In an RF matching box a vacuum capacitor's upper terminal has to be earthed to the chassis. Design the conductor, for 13.56 MHz and 300 W. The origin is the middle of the box's lower back edge, with y forward from the outside of the back wall and z up. The terminal is a flat boss with an M4 thread at x = −46, y = 100, z = 140. The chassis wall's inner face is at y = 2, with an M4 screw through it at x = −52, z = 130. A live post, 14 mm in diameter, stands upright at x = −30, y = 60; keep at least 6 mm from it. The cover's side wall is at x = −78 and its roof at z = 158. Ten are needed a year, and the conductor comes off when the box is serviced.

At 13.56 MHz current runs in the outer 0.02 mm of copper, so width counts and thickness doesn't. I use a strip 20 mm wide and 1 mm thick, just stiff enough to hold its shape.

It lies flat on the terminal's boss, runs straight back to the wall and folds down once, into a leg that ends at z = 122 and takes the wall screw. This is nearly the shortest way, which keeps its inductance low.

The strip isn't centred on the terminal. It lies between x = −65 and −45, which leaves 8 mm to the live post and 13 mm to the cover. Only at its front end, past the post, does it widen to x = −38, to surround the terminal's screw.

Two 4.5 mm holes take the M4 screws. Laser-cutting and one fold make it, and tumbling takes off the sharp edges.

The model, in FreeCAD:

```python
"""Earth strap. From the top of the load capacitor to the chassis."""

import math

import FreeCAD as App
import Part
from FreeCAD import Vector

CLEAR = {3: 3.4, 4: 4.5, 5: 5.5, 6: 6.6, 8: 9}
SHEET = 2
CAPS = ((-46, 100), (46, 100))
TUNER_DECK_H = 40
TUNER_SCREWS = [(x, z) for x in (-52, 52) for z in (32, 130)]


def fold(end_y, end_z, y, top, thickness, start, end):
    """Sheet with one bend, from its outer faces at y and top; the inside radius is one thickness."""
    inner, outer = thickness, 2 * thickness
    cy, cz = y + outer, top - outer

    def bend(radius):
        d = radius * math.sqrt(0.5)
        return Part.Arc(
            Vector(start, cy, cz + radius),
            Vector(start, cy - d, cz + d),
            Vector(start, cy - radius, cz),
        ).toShape()

    def line(y0, z0, y1, z1):
        return Part.makeLine(Vector(start, y0, z0), Vector(start, y1, z1))

    outline = Part.Wire([
        line(end_y, top, cy, top),
        bend(outer),
        line(y, cz, y, end_z),
        line(y, end_z, y + thickness, end_z),
        line(y + thickness, end_z, y + thickness, cz),
        bend(inner),
        line(cy, top - thickness, end_y, top - thickness),
        line(end_y, top - thickness, end_y, top),
    ])
    return Part.Face(outline).extrude(Vector(end - start, 0, 0))


TUNER_DECK_Z, TUNER_DECK_T, COPPER_T, COPPER_W, CAP_TERMINAL = SHEET + TUNER_DECK_H, 5, 1, 20, 92
TUNER_DECK_TOP = TUNER_DECK_Z + TUNER_DECK_T
CAP_Z = TUNER_DECK_TOP + COPPER_T
TOP_STRAP_Z = CAP_Z + CAP_TERMINAL

x, high = TUNER_SCREWS[1]
cap_x, cap_y = CAPS[0]

strap = fold(cap_y + 8, high - 8, SHEET, TOP_STRAP_Z + COPPER_T, COPPER_T, x + 7 - COPPER_W, x + 7)

# Tab over the capacitor terminal, rounded at its free corners
tab = Part.makeBox(cap_x + 8 - x, 16, COPPER_T, Vector(x, cap_y - 8, TOP_STRAP_Z))
corners = [e for e in tab.Edges
           if abs(e.Length - COPPER_T) < 1e-6 and e.CenterOfMass.x > cap_x]
tab = tab.makeFillet(5, corners)

piece = strap.fuse(tab).removeSplitter()
piece = piece.cut(Part.makeCylinder(CLEAR[4] / 2, COPPER_T, Vector(cap_x, cap_y, TOP_STRAP_Z)))
piece = piece.cut(Part.makeCylinder(CLEAR[4] / 2, COPPER_T, Vector(x, SHEET, high), Vector(0, 1, 0)))

result = piece
Part.show(result)
```
